- The middle gear of a two-stage reducer that turns a floor robot's side brush; 5:1 in each stage.
- Datum: its own 2 mm steel pin; heights from the underside of the gearbox.
- Motor pinion: acetal, 12 teeth, module 0.5, 18 mm away, from height 5.6 to 9.6 mm.
- Output gear: acetal, 60 teeth, module 0.5, 18 mm away, from 2.2 to 5.8 mm. Its shaft above that is 4 mm thick.
- Bearing faces of the gearbox at heights 2.1 and 9.35 mm.
- The idler turns at 760 rpm; the brush can stall at 0.1 N m.
- Closed box, little grease, some fine dust. It should run quietly.
- 120,000 a year.

Both mating gears are acetal, so I make this one in PA6: unlike plastics wear less on each other and squeak less. It is moulded in one piece, with a 12-tooth pinion below and a 60-tooth wheel above, so no joint has to carry the torque.

The pinion runs from 2.2 to 6.4 mm and covers the output gear's full 3.6 mm. At a stall the teeth carry 0.1 N m / 15 mm = 6.7 N. With a form factor of 0.25 that is 6.7 / (3.6 x 0.5 x 0.25), about 15 MPa, which moist nylon bears.

The wheel is 2.8 mm wide and starts 0.6 mm above the output gear. Its 30.7 mm diameter passes the output shaft with 0.65 mm to spare. A ring-shaped recess 1 mm deep thins its web. The 2.1 mm bore turns freely on the pin, and end play is 0.25 mm in all.

CAD program (CadQuery, mm):

```python
"""Brush idler."""

import math
import cadquery as cq

PIN_FREE = 2.1
MODULE, SHIFT, BACKLASH = 0.5, 0.3, 0.06
PINION_TEETH = 12
OUTPUT_TEETH = 60
PINION_D = 7.15


def polar(radius, angle):
    return radius * math.cos(math.radians(angle)), radius * math.sin(math.radians(angle))


def teeth(count, z0):
    """Involute teeth, the first on +x. Pinions are shifted out and topped, wheels shifted in."""
    shift, pressure = SHIFT if count == PINION_TEETH else -SHIFT, math.radians(20)
    pitch = MODULE * count / 2
    base, root = pitch * math.cos(pressure), pitch - MODULE * (1.25 - shift)
    tip, foot = PINION_D / 2 if count == PINION_TEETH else pitch + MODULE * (1 + shift), max(base, root)
    middle = (foot + tip) / 2

    def flank(radius, tooth, side):
        roll = math.acos(min(1, base / radius))
        half = (math.pi / 2 + 2 * shift * math.tan(pressure) - BACKLASH / MODULE) / count + math.tan(pressure) - pressure - math.tan(roll) + roll
        return polar(radius, 360 * tooth / count + side * math.degrees(half))

    profile = cq.Workplane("XY", origin=(0, 0, z0)).moveTo(*flank(root, 0, -1))
    for k in range(count):
        if k > 0:
            profile = profile.lineTo(*flank(root, k, -1))
        if foot > root:
            profile = profile.lineTo(*flank(foot, k, -1))
        profile = (
            profile.threePointArc(flank(middle, k, -1), flank(tip, k, -1))
            .lineTo(*flank(tip, k, 1))
            .threePointArc(flank(middle, k, 1), flank(foot, k, 1))
        )
        if foot > root:
            profile = profile.lineTo(*flank(root, k, 1))
    return profile.close()


def make_brush_idler():
    pinion = teeth(PINION_TEETH, 2.2).extrude(6.4 - 2.2)
    wheel = teeth(OUTPUT_TEETH, 6.4).extrude(9.2 - 6.4)
    recess = cq.Workplane("XY", origin=(0, 0, 8.2)).circle(25 / 2).circle(7 / 2).extrude(10 - 8.2)
    bore = cq.Workplane("XY").circle(PIN_FREE / 2).extrude(10)
    return pinion.union(wheel).cut(recess).cut(bore)


result = make_brush_idler()
```
